This piece closes a small gearbox, carries its output gear and guides a rack. Datum: the joint with the gearbox and the output axis; (y, z) in mm, depth forward.
- Output gear, inserted from behind: journals of 8.3 at depth -0.1 to 1.3 and 3.2 at 4.5 to 5.9; pinion between them 8.15 over its tips.
- Gear pin: 1.2, at (-2.40, 7.38), ending at depth 1.
- Rack slider: back at depth 1.5; side faces at y = -6 (depth 1.5 to 4.9) and -2.6 (4.9 to 5.9); stops at z = 14.1 and -12.1.
- Front panel: seats at depth 6; 1.4 mm screws from behind at (0.8, -10.5), (-10.8, -10.5); two snap hooks over the top edge, y = 0.8 and -8.8.
- Gearbox: 1.7 screws at (7, -5.6), (7, 13), (-9.1, -6); sockets for 1.4 pegs at (7.6, 4), (-9, 2).
- Base: 1.7 screws from below at depth -0.7, y = 4.5 and -14.5, pulling 36 N together.
- Shell round the piece: inner faces, at the joint, at y = 9.45 and -19.45, z = 15.45 and -13.45; the piece stands on its floor, which the base screws pass through.
- Battery cell: passes the plate at y = -18.5 to -11.5, z = -5.3 to 14.7, its long edges rounded by 2.
- The rack loads the pinion with 24 N. 100,000 a year.

The output gear is loaded at its pinion, so I support it on both sides of that. A 1.4 mm plate holds the larger journal. A bridge 5 mm wide reaches forward over the pinion and holds the smaller one. The pinion is wider than the bridge and meets the rack at its side.

The rear bore is 8.45 mm, so the 8.15 mm pinion passes through it and the gear goes in as one piece. The front bore is 3.28 mm.

The bridge does two more jobs: its edge guides the slider with 0.1 mm of play, and its end seats the front panel. A rail 1.2 mm thick guides the rack's back, and its ends turn inward as hard stops.

Blocks behind the plate take the base screws, so the pull of a press goes straight from the gears' bearings to the base. Two pegs align the piece with the gearbox.

PC-ABS is tough enough for the screws. The mould draws along the axis, and one slide from below forms both pilots for the base screws.

CAD program (FreeCAD, mm):

```python
"""Gear cover, built about the centre of the product's 32 mm cube, with +x to the rear.

The joint with the gearbox is at x = -8 and the output axis at (y, z) = (5, -1).
"""

import math
import FreeCAD as App
import Part
from FreeCAD import Vector

CUBE = 32
HALF = CUBE / 2
SEAM_X = -14  # between front panel and shell
WALL = 1.5
INNER = HALF - WALL
DRAFT = 0.5  # on deep walls along a mould's pull
SLOPE = math.tan(math.radians(DRAFT))
PLAY = 0.1  # a side, between moulded pieces
RIB = 1.2
BASE_SCREWS = [(-7.3, -9.5), (-7.3, 9.5)]  # (x, y)
STROKE = (-3, 5)
OVERRUN = 0.5  # from the controller's limits to the hard stops
SLIDER_Z = (-9.6, 7.6)
SLIDE_PLAY = 0.1
FLANGE_Y = (-4, 2.4)
FLANGE_X = (SEAM_X + SLIDE_PLAY, SEAM_X + SLIDE_PLAY + 1)
RACK_BACK = -1  # y
STOP_Z = SLIDER_Z[1] + STROKE[1] + OVERRUN
PANEL_SCREWS = [(-5.8, -11.5), (5.8, -11.5)]
HOOK_PLAY = 0.05
HOOKS_Y = (-3.8, 5.8)
HOOK = (2.6, 1.15)  # wide, thick
NOTCH_W = 4.8
LAST_PINION = (0.4, 9, 0.3, 25)
LAST_WHEEL = (0.4, 30, -0.3, 25)
DRIVE_PINION = (0.5, 14, 0.3, 25)
BEARING = 0.08  # on the diameter of the gears' bores and journals
MAIN_BEARING = 0.15  # likewise on the output's main journal, which a press pushes across the mesh, not out of it
SLIP = 0.02  # on the diameter of seats that may as well be snug
CENTRES = LAST_WHEEL[0] * (LAST_PINION[1] + LAST_WHEEL[1]) / 2 - BEARING / 2
DRIVE_R = DRIVE_PINION[0] * DRIVE_PINION[1] / 2
OUTPUT_AT = Vector(0, 5, -1)
PIN_ANGLE = math.radians(108)  # from the output to the gear pin
PIN_AT = OUTPUT_AT + Vector(0, CENTRES * math.cos(PIN_ANGLE), CENTRES * math.sin(PIN_ANGLE))
RACK_Y = OUTPUT_AT.y - DRIVE_R - DRIVE_PINION[0] * DRIVE_PINION[2] + PLAY  # where the rack's teeth are as wide as their gaps
DRIVE_PINION_X = (-12.5, -9.3)  # it is one piece with the output wheel
PIN = (1.2, 12)  # diameter, length
PIN_X = -9  # its front end
JOURNAL_D = 3.2  # before the drive pinion
MAIN_JOURNAL_D = 8.3  # between drive pinion and wheel
COVER_X = (-9.4, -8)
FRAME_HALF = 14.35
FRAME_LEFT = -6.1
SHELF_TOP = -6.4
COVER_SCREWS = [(12, -6.6), (12, 12), (-4.1, -7)]
COVER_PEGS = [(12.6, 3), (-4, 1)]
PEG = (1.4, 1.5)  # diameter, length
BRIDGE = (2 * (OUTPUT_AT.y - FLANGE_Y[1] - SLIDE_PLAY), 10.6)  # carries the output's front journal: wide, long
BLOCK = (4.2, 5.1, 2.8)  # blocks for the base screws: wide, high, long
SCREW_D = 1.7
SMALL_SCREW = (1.4, 5, 2.6)  # thread, length, countersunk head
PILOT = 0.8
CLEARANCE = 0.4  # on the diameter of a screw
REAR = Vector(1, 0, 0)
FRONT = Vector(-1, 0, 0)


def outline(x, points):
    """A closed polygon through points (y, z) in the plane at x."""
    corners = [Vector(x, y, z) for y, z in points]
    return Part.makePolygon(corners + corners[:1])


def span(x, y0, y1, z0, z1, radius=0.0):
    """A rectangle between two corners, in the plane at x."""
    if not radius:
        return outline(x, [(y0, z0), (y1, z0), (y1, z1), (y0, z1)])
    centres = [
        (y1 - radius, z0 + radius, -90),
        (y1 - radius, z1 - radius, 0),
        (y0 + radius, z1 - radius, 90),
        (y0 + radius, z0 + radius, 180),
    ]
    arcs = []
    for y, z, start in centres:
        angles = [math.radians(start + turn) for turn in (0, 45, 90)]
        arcs.append([Vector(x, y + radius * math.cos(a), z + radius * math.sin(a)) for a in angles])
    edges = []
    for i, arc in enumerate(arcs):
        edges.append(Part.Arc(*arc).toShape())
        edges.append(Part.LineSegment(arc[2], arcs[(i + 1) % 4][0]).toShape())
    return Part.Wire(edges)


def drafted_block(x0, x1, y0, y1, z0, z1, radius=0.0):
    """A block from its full section at x0 to x1, with draft on its sides."""
    inset = abs(x1 - x0) * SLOPE
    end_radius = radius - inset if radius else 0.0
    base = span(x0, y0, y1, z0, z1, radius)
    end = span(x1, y0 + inset, y1 - inset, z0 + inset, z1 - inset, end_radius)
    return Part.makeLoft([base, end], True, True)


def countersunk(size, depth, at):
    """The hole for a screw's head and shank, to the front from at; the head lies a little under the face."""
    d, _, head = size
    shank = Part.makeCylinder((d + CLEARANCE) / 2, depth, at, FRONT)
    return shank.fuse(Part.makeCone(head / 2 + PLAY, d / 2, (head - d) / 2 + PLAY, at, FRONT))


def seat(d, depth, lead, at):
    """A hole to the front from at, of diameter d at its flat bottom, its mouth opened by lead a side."""
    hole = Part.makeCylinder(d / 2, depth - 2 * lead, at + FRONT * depth, REAR)
    return hole.fuse(Part.makeCone(d / 2, d / 2 + lead, 2 * lead, at + FRONT * (2 * lead), REAR))


HOOK_Z = INNER - 0.05 - HOOK[1]  # inner face of a hook
FLOOR_Z = -INNER + (COVER_X[1] - SEAM_X) * SLOPE  # the shell's floor under the gear cover


def base_screw_pilots():
    return [Part.makeCylinder(PILOT * SCREW_D / 2, BLOCK[1] + 1, Vector(x, y, FLOOR_Z - 1)) for x, y in BASE_SCREWS]


def under_bridge():
    """The output's main bearing in the gear cover, which runs on as the room for the drive pinion."""
    return seat(MAIN_JOURNAL_D + MAIN_BEARING, COVER_X[1] - DRIVE_PINION_X[0] + PLAY, 0.1, OUTPUT_AT + Vector(COVER_X[1], 0, 0))


def rail_outline(x, inset):
    """The rail and its two stops in the plane at x, drawn in by inset."""
    back = rail - RIB + inset
    face = rail - inset
    tip = RACK_Y + 1 - inset
    stop = STOP_Z + inset
    end = FRAME_HALF - inset
    return outline(x, [(back, -end), (tip, -end), (tip, -stop), (face, -stop), (face, stop), (tip, stop), (tip, end), (back, end)])


thickness = COVER_X[1] - COVER_X[0]
plate = outline(COVER_X[0], [
    (-FRAME_HALF, FLOOR_Z),
    (FRAME_HALF, FLOOR_Z),
    (FRAME_HALF, FRAME_HALF),
    (FRAME_LEFT, FRAME_HALF),
    (FRAME_LEFT, SHELF_TOP),
    (-FRAME_HALF, SHELF_TOP),
])
cover = Part.Face(plate).extrude(REAR * thickness)
cover = cover.makeFillet(1.2, [e for e in cover.Edges if e.BoundBox.XLength > thickness / 2])
for y in HOOKS_Y:
    wide = NOTCH_W if y < 0 else HOOK[0] + 0.4
    bottom = HOOK_Z - HOOK_PLAY
    corner = Vector(COVER_X[0] - 1, y + HOOK[0] / 2 + 0.2 - wide, bottom)
    cover = cover.cut(Part.makeBox(thickness + 2, wide, HALF - bottom, corner))
for y, z in COVER_SCREWS:
    cover = cover.cut(Part.makeCylinder((SCREW_D + CLEARANCE) / 2, thickness + 2, Vector(COVER_X[0] - 1, y, z), REAR))
cover = cover.cut(seat(PIN[0] + SLIP, COVER_X[1] - PIN_X + PLAY, 0.05, PIN_AT + Vector(COVER_X[1], 0, 0)))
for y, z in PANEL_SCREWS:
    cover = cover.cut(countersunk(SMALL_SCREW, thickness, Vector(COVER_X[1], y, z)))

# A bridge carries the output before its pinion, guides the slider's edge and spaces the front panel
bridge = drafted_block(
    COVER_X[0], SEAM_X,
    OUTPUT_AT.y - BRIDGE[0] / 2, OUTPUT_AT.y + BRIDGE[0] / 2,
    OUTPUT_AT.z - BRIDGE[1] / 2, OUTPUT_AT.z + BRIDGE[1] / 2,
    0.4,
)
cover = cover.fuse(bridge).removeSplitter()
cover = cover.cut(under_bridge())
cover = cover.cut(seat(JOURNAL_D + BEARING, WALL, 0.05, OUTPUT_AT + Vector(DRIVE_PINION_X[0] - PLAY, 0, 0)))

# Rail behind the rack, with the hard stops at its ends
rail = RACK_BACK - PLAY
rail_x = FLANGE_X[1] + SLIDE_PLAY
rail_end = rail_outline(rail_x, (COVER_X[0] - rail_x) * SLOPE)
cover = cover.fuse(Part.makeLoft([rail_outline(COVER_X[0], 0), rail_end], True, True))

# Blocks for the base screws, and pegs that locate it on the frame
for _, y in BASE_SCREWS:
    cover = cover.fuse(drafted_block(
        COVER_X[1], COVER_X[1] + BLOCK[2],
        y - BLOCK[0] / 2, y + BLOCK[0] / 2,
        FLOOR_Z, FLOOR_Z + BLOCK[1],
    ))
for pilot in base_screw_pilots():
    cover = cover.cut(pilot)
for y, z in COVER_PEGS:
    peg = Part.makeCylinder(PEG[0] / 2, PEG[1], Vector(COVER_X[1], y, z), REAR)
    peg = peg.makeChamfer(0.2, [e for e in peg.Edges if e.CenterOfMass.x > COVER_X[1] + PEG[1] - 0.01])
    cover = cover.fuse(peg)

result = cover.removeSplitter()
Part.show(result)
```
